Design the plate that a patient's shoe is strapped to in a powered gait trainer. It hangs from two stubs in line with the ankle and swings through 55°.

From the ankle axis, x forward and y up:
- Shoes are up to 120 mm wide and stand about 70 below the axis, on a 5 mm cushion.
- The unit's side walls are 170 apart. Each stub's 58 mm flange needs 8 mm between wall and plate. It has a 16 mm pilot and six M5 threads on a 22 mm radius.
- Straps attach on both sides, with M5 screws, at (135, −48), (48, −42) and (−25, −45). A leg brace's stop screw, also M5, sits at (0, 34).
- A motor hood is 108 behind the axis.

Loads: 900 N at x = 130 while driven; up to 250 N m held through one stub only. The same part serves both feet: 80 a year.

The plate needs a floor and two side flanks, which is one bent channel. I laser cut and bend it from 4 mm 5052-H32, an aluminium that takes an inside radius equal to its thickness.

It is 154 mm wide outside, leaving 8 mm each side for the stub flanges, and 146 mm inside for shoe and straps. The floor's top is 72 mm below the axis. It runs from 62 mm behind the axis to 220 ahead; the rear lower corner swings on a 98 mm radius and clears the hood.

Each flank rises to a 50 mm radius round the ankle, which leaves metal round the stub screws and the stop screw. One flank stays higher at the toe than the other. The stub screws are countersunk from inside, clear of the foot. At 250 N m each of the six takes 250 / (6 × 0.022) = 1.9 kN. The countersink is 2.85 mm deep and half of that doesn't count, so 2.6 mm of sheet bears: 1900 / (5 × 2.6) = 146 MPa, under the 160 MPa or so at which the softest 5052-H32 yields.

The model, in build123d:

```python
"""Footplate."""

from functools import cache
from math import asin, atan2, cos, dist, pi, radians, sin
from build123d import *

PLATE_T = 4
PLATE_HALF = 77
PLATE_DROP = 76
PLATE_HEEL = -62
PLATE_TOE = 220
STUB_PILOT = 16
STUB_SCREW_R = 22
STRAPS = {"Toe strap": ((135, -48), -10, 40, 55, 45), "Instep strap": ((48, -42), -38, 40, 95, 50), "Heel strap": ((-25, -45), 90, 36, 35, 25)}  # screw, lean, width, rise, radius; a tab with hooks closes each
STAY_STOP_R = 34
CLEAR = {3: 3.4, 4: 4.5, 5: 5.5, 6: 6.6, 8: 9, 10: 11}
DOWN = (Align.CENTER, Align.CENTER, Align.MAX)
FLIP = Rot(180, 0, 0)


def polar(r, angle, about=(0, 0)):
    return about[0] + r * cos(radians(angle)), about[1] + r * sin(radians(angle))


def ring_of(r, count, first=0, about=(0, 0)):
    return [polar(r, first + k * 360 / count, about) for k in range(count)]


def course(circles, closed=True, grow=0):
    """Tangents and arcs past circles (x, y, r): r > 0 turns left, r < 0 right, no r is a corner; grow moves it to the right."""
    cs = [(c[0], c[1], (c[2] if len(c) > 2 else 0) + grow) for c in circles]
    pairs = list(zip(cs, cs[1:] + cs[:1] if closed else cs[1:]))
    ways = [atan2(b[1] - a[1], b[0] - a[0]) - asin((b[2] - a[2]) / dist(a[:2], b[:2])) for a, b in pairs]
    on = lambda c, w: (c[0] + c[2] * sin(w), c[1] - c[2] * cos(w), 0)
    edges = []
    for k, ((a, b), w) in enumerate(zip(pairs, ways)):
        edges.append(Edge.make_line(on(a, w), on(b, w)))
        if b[2] and (closed or k < len(pairs) - 1):
            after = ways[(k + 1) % len(ways)]
            turn = (after - w) % (2 * pi) if b[2] > 0 else -((w - after) % (2 * pi))
            edges.append(Edge.make_three_point_arc(on(b, w), on(b, w + turn / 2), on(b, after)))
    return edges


def filled(edges):
    face = Face(Wire(edges))
    return face if face.normal_at().Z > 0 else -face


def around(*circles, grow=0):
    return filled(course(circles, grow=grow))


def corner_circles(corners):
    """Corners (x, y, r) of a polygon, as the circles that round them."""
    circles = []
    for a, p, b in zip(corners[-1:] + corners[:-1], corners, corners[1:] + corners[:1]):
        if len(p) < 3:
            circles.append(p)
            continue
        u, v = (Vector(q[0] - p[0], q[1] - p[1]).normalized() for q in (a, b))
        centre = Vector(p[0], p[1]) + (u + v) * (p[2] / abs(u.cross(v).Z))
        circles.append((centre.X, centre.Y, p[2] if v.cross(u).Z > 0 else -p[2]))
    return circles


def band(circles, t):
    """A strip of thickness t along an open course."""
    right, left = course(circles, False, t / 2), course(circles, False, -t / 2)
    return filled([*right, *left, Edge.make_line(right[0] @ 0, left[0] @ 0), Edge.make_line(right[-1] @ 1, left[-1] @ 1)])


def channel(half, base, tip, t, r):
    """A U of sheet, by its outside: half its width, the height of its base and of its legs' tips. r is the inner radius."""
    x, y = half - t / 2, base + (t / 2 if tip > base else -t / 2)
    return band(corner_circles([(-x, tip), (-x, y, r + t / 2), (x, y, r + t / 2), (x, tip)]), t)


def top(z):
    return Pos(0, 0, z)


def holes(on, points, d, depth, sink=0, lead=0):
    """Holes down into the plane on; sink is the size of a countersunk screw, lead a chamfer at the mouth."""
    mouth = 1.12 * sink if sink else d / 2 + lead
    with Locations(*[on * Pos(x, y) for x, y in points]):
        Cylinder(d / 2, depth, align=DOWN, mode=Mode.SUBTRACT)
        if mouth > d / 2:
            Cone(d / 2, mouth, mouth - d / 2, align=DOWN, mode=Mode.SUBTRACT)


STUB_SCREWS = ring_of(STUB_SCREW_R, 6)


@cache
def make_footplate():
    floor, heel, toe = -PLATE_DROP, PLATE_HEEL, PLATE_TOE
    pointed = around((heel, floor), (toe, floor), (toe, floor + 20), (0, 0, 50), (heel, -25))
    blunt = around((heel, floor), (toe, floor), (toe - 14, -26, 14), (0, 0, 50), (heel, -25))
    with BuildPart() as flanks:
        extrude(pointed, PLATE_HALF)
        extrude(blunt, -PLATE_HALF)
    with BuildPart() as plate:
        extrude(Plane(origin=(toe, 0, 0), x_dir=(0, 0, 1), z_dir=(-1, 0, 0)) * channel(PLATE_HALF, floor, 60, PLATE_T, PLATE_T), toe - heel)
        add(flanks.part, mode=Mode.INTERSECT)
        holes(top(PLATE_HALF), [(0, 0)], STUB_PILOT + 0.25, 2 * PLATE_HALF)
        holes(top(PLATE_HALF), [at for at, *_ in STRAPS.values()] + [(0, STAY_STOP_R)], CLEAR[5], 2 * PLATE_HALF)
        for inside in (top(PLATE_T - PLATE_HALF), FLIP * top(PLATE_T - PLATE_HALF)):
            holes(inside, STUB_SCREWS, CLEAR[5], PLATE_T, sink=5)
    return plate.part


result = make_footplate()
```
